- Closes a rotor toy's blade holder from above. It is used on two rotors that turn opposite ways.
- Datum: hub axis; x along the blades; z = 0 at the hub's pivots.
- Base: meets the cap at z 1.3. Posts of 2 mm at x ±14.2 rise to z 2.3. Pockets 5.6 mm wide, from x 4.6 to 10.6 on each side, go down to z -0.3.
- Screws: 1.4 x 4 mm, from below at x ±6.4, with tips at z 2.8.
- Hub: 3.6 mm, with 1.2 mm pivots along x, reaching 3.4 mm out, in the base's open seats, 1.4 mm wide and from x 1.95 to 3.6 on each side. The seats' floors lie 0.2 mm under the pivots at the inner end and fall outward at 6°. The cap must keep them in while the holder teeters 6° and rocks 12°.
- Blade roots lie just under the cap, up to z 1.25, and pull 2.5 N each on the posts.
- 400,000 a year.

A shape that is the same on both sides of the blades' line fits either rotor, so one tool makes all 400,000.

The cap is a plate 1.6 mm thick in ABS, which is stiff and takes a self-tapping screw. That is too thin for a thread, so two 2.9 mm bosses reach down into the base's pockets to z -0.2. The screw then has 3 mm to bite in, its point included. The bosses stop 0.1 mm above the pocket floors, so that the plates close on the seam.

Two tongues, 1.2 mm wide, drop into the open seats and shut them over the pivots. They start about 0.27 mm above the pivot and slope up outward at 6°, so at full teeter they rest flat on it.

Holes of 2.1 mm steady the tops of the blade posts. The opening of 5 x 5.3 mm clears the hub as the holder tilts. Shallow trays, 0.6 mm deep, take out weight toward the ends.

The model, in CadQuery:

```python
"""Holder cap."""

import math
import cadquery as cq

LEAD_IN = 0.3
PILOT_D = 1.1
BOSS_D = 2.9
HUB_D = 3.6
TRUNNION_D = 1.2
TEETER, SEAT_ROOM = 6, 0.2  # the holder teeters so many degrees; the room under the hub's pivots (trunnions), at the inner end of their seats
HOLDER_W, HOLDER_END_R = 8, 2.9
HOLDER_SEAM = 1.3
HOLDER_TOP = 2.9
BASE_OPENING, CAP_OPENING = (HUB_D + 0.3, 5.1), (5, 5.3)
SEAT_SLOPE = math.tan(math.radians(TEETER))  # seats and tongues open away from the hub, and lie flat on the trunnions as stops
TONGUE_ROOM = (BASE_OPENING[0] + CAP_OPENING[0]) / 2 * SEAT_SLOPE - SEAT_ROOM
HOLDER_SCREW_X = 6.4
SPIGOT_FOOT = -0.2
CAP_RIM, TRAY_DEPTH, TRAY_FROM = 0.9, 0.6, 3.6
BLADE_X, BLADE_POST_D = 14.2, 2

end = BLADE_X + HOLDER_END_R
half = [(end, HOLDER_END_R - 0.1), (HOLDER_SCREW_X, HOLDER_W / 2), (-HOLDER_SCREW_X, HOLDER_W / 2), (-end, HOLDER_END_R - 0.1)]
blank = (
    cq.Workplane("XY", origin=(0, 0, HOLDER_SEAM))
    .polyline(half + [(-x, -y) for x, y in half])
    .close()
    .extrude(HOLDER_TOP - HOLDER_SEAM)
    .edges("|Z").edges("<X or >X").fillet(HOLDER_END_R - 0.3)
    .edges("|Z").edges("<Y or >Y").fillet(15)
)

opening = (
    cq.Workplane("XY")
    .box(*CAP_OPENING, 2 * HOLDER_TOP, centered=(True, True, False))
    .edges("|Z").fillet(0.4)
)

tray = (
    blank.faces(">Z").wires().toPending()
    .offset2D(-CAP_RIM)
    .extrude(-TRAY_DEPTH, combine=False)
    .cut(cq.Workplane("XY").box(2 * TRAY_FROM, HOLDER_W, 4 * HOLDER_TOP))
)

# tongues that shut the trunnion seats
x, z = CAP_OPENING[0] / 2, TRUNNION_D / 2 + TONGUE_ROOM
tongues = (
    cq.Workplane("XZ")
    .polyline([(x, z), (x + 1, z + SEAT_SLOPE), (x + 1, HOLDER_SEAM), (x, HOLDER_SEAM)])
    .close()
    .extrude(TRUNNION_D / 2, both=True)
)
tongues = tongues.union(tongues.mirror("YZ"))

screws = [(way * HOLDER_SCREW_X, 0) for way in (1, -1)]
bosses = cq.Workplane("XY", origin=(0, 0, SPIGOT_FOOT)).pushPoints(screws).circle(BOSS_D / 2).extrude(HOLDER_TOP - SPIGOT_FOOT)
pilots = cq.Workplane("XY", origin=(0, 0, SPIGOT_FOOT)).pushPoints(screws).circle(PILOT_D / 2).extrude(4)
blade_posts = (
    cq.Workplane("XY")
    .pushPoints([(way * BLADE_X, 0) for way in (1, -1)])
    .circle(BLADE_POST_D / 2 + 0.05)
    .extrude(4)
)

cap = (
    blank.faces(">Z").chamfer(LEAD_IN)
    .cut(opening)
    .cut(tray)
    .union(bosses)
    .cut(pilots)
    .cut(blade_posts)
    .union(tongues)
)

result = cap
```
